Each mecanum wheel of a small robot runs on ten rubber rollers. Needed: the stiff core inside a roller, 40,000 a year.

- The rubber is moulded over it at about 150 °C, as a barrel 29 long, 12 across in the middle and 8.8 at the ends.
- A brass bush is set hot into each end: 4.2 across its knurl and 3 long, under a flange 5.4 across that rests on the core's end face.
- A fixed steel pin, 2.42 across, runs through both bushes and must touch nothing else.
- The wheel puts up to 33 N on the roller, at times right over one end.
- Up to 26 N acts along the roller and must not shift the rubber.

Hot rubber, hot bushes and 40,000 pieces a year point to a moulded core in PA6-GF30. It melts at about 220 °C, well above the rubber's cure, and it flows round a heated knurl.

The core is 29 mm long and 7.2 across beside its middle, and draft brings it to 6.9 at the ends. There it leaves 0.9 mm of rubber outside and 1.4 mm of nylon around the bush. A thicker core would starve the rubber just where the barrel is thinnest.

A collar in the middle, 8.6 across and 2.4 wide, stops the rubber from creeping along. The mould also parts there, so both halves draft outward by 0.6°. The bush seats are 4.0 mm wide and 3 deep, 0.2 mm under the 4.2 mm knurl, since a hot knurl needs some 0.2 mm to sink into. Seats of 4.16 mm would be only 0.04 mm under it, and the scatter of moulding, about 0.05 mm either way, could use that up. At 4.0 mm the seats stay at least 0.15 mm under the knurl. Between them the bore narrows from 3.6 to 3.4 mm, which clears the pin by 0.5 mm all round.

The model, in build123d:

```python
"""Roller core."""

import math
from build123d import *

ROLLER_L = 29
CORE_D, CORE_BORE, BUSH_SEAT, COLLAR_D, COLLAR_W = 7.2, 3.6, 4, 8.6, 2.4  # roller core; its collar keys the tyre
BUSH_L = 3
DRAFT = 0.6
CORE_END_D = CORE_D - (ROLLER_L - COLLAR_W) * math.tan(math.radians(DRAFT))
CORE_OUTSIDE = [(COLLAR_D / 2, 0), (COLLAR_D / 2, COLLAR_W / 2), (CORE_D / 2, COLLAR_W / 2), (CORE_END_D / 2, ROLLER_L / 2)]  # radius and height, from the middle to one end

half, waist = ROLLER_L / 2, CORE_BORE / 2 - (ROLLER_L / 2 - BUSH_L) * math.tan(math.radians(DRAFT))
with BuildPart() as core:
    with BuildSketch(Plane.XZ):
        Polygon((waist, 0), *CORE_OUTSIDE, (BUSH_SEAT / 2, half), (BUSH_SEAT / 2, half - BUSH_L), (CORE_BORE / 2, half - BUSH_L), align=None)
        mirror(about=Plane.XZ)
    revolve(axis=Axis.Z)

result = core.part
```
